Operators push and lift a clamp lever some 200 times a shift, often in gloves, with up to 178 N. Design the hand grip for its end.

It goes on a steel tube, 14 mm outside, knurled over the last 18 mm and with a 0.8 mm chamfer at its open end. Take that end as the datum. The grip may reach 48 mm forward over the tube and 12 mm beyond its end, which it must cover. It is pushed on by hand, perhaps warmed, and must not work off when the lever is lifted. When worn it is pulled off and replaced.

The air is dusty, with oil and some spatter. The grip should be easy to see against black steel. 5,000 are needed a year.

A soft sleeve that is smaller than the tube holds by its own stretch and needs no glue, so it can be replaced. I mould it in red TPE.

The bore is 13.7 mm at the mouth, an easy start on a 14 mm tube. It narrows by 0.5 degrees a side, which frees the moulding core and tightens the fit inward: at the tube's end it is 12.9 mm, a stretch of about 1.1 mm over the knurl.

The sleeve covers 44 mm of tube and runs 6.5 mm past it. The end wall is 2.5 mm thick. The bore's corner has a 4 mm radius that begins where the tube stops, so the sharp end does not bear on the corner. A sharp corner would come within 0.6 mm of the rounded outside, and the tube could be pushed 4 mm too far, up to the end wall. With the radius the wall there is about 2.3 mm.

Outside, it grows from 16.8 mm at the mouth to 17.8 mm towards the end, so it thickens under the palm. The end is rounded to 7 mm and the rim to 0.6 mm.

The part in CadQuery (millimetres):

```python
"""Grip. Its mouth is at Z = 0 and its closed end up; the tube's open end, the datum, comes at Z = 44.

GRIP_FROM and GRIP_TO are measured along the lever from its pivot, where the tube ends at 139.
"""

import math
import cadquery as cq

SHANK_D, SHANK_END = 14, 139
GRIP_FROM, GRIP_TO, GRIP_MOUTH_D, GRIP_END_D, GRIP_END_R, GRIP_RIM_R = 95, 145.5, 16.8, 18, 7, 0.6
GRIP_STRETCH, GRIP_DRAFT, GRIP_CAP = 0.3, 0.5, 2.5  # the stretch at its mouth, growing inward


def grip_bore(depth):
    """The radius of the grip's bore, so far from its mouth."""
    return (SHANK_D - GRIP_STRETCH) / 2 - depth * math.tan(math.radians(GRIP_DRAFT))


length = GRIP_TO - GRIP_FROM
depth = length - GRIP_CAP
section = (
    cq.Sketch()
    .polygon([(grip_bore(0), 0), (GRIP_MOUTH_D / 2, 0), (GRIP_END_D / 2, length), (0, length),
              (0, depth), (grip_bore(depth), depth), (grip_bore(0), 0)])
    .vertices(">X")
    .fillet(GRIP_END_R)
    .reset()
    .vertices(">>X[-4]")  # the bore's corner, rounded from the tube's end to the end wall
    .fillet(GRIP_TO - GRIP_CAP - SHANK_END)
    .reset()
)
grip = (
    cq.Workplane("XZ")
    .placeSketch(section)
    .revolve(360, (0, 0, 0), (0, 1, 0))
    .faces("<Z")
    .edges(cq.selectors.RadiusNthSelector(-1))
    .fillet(GRIP_RIM_R)
)

result = grip
```
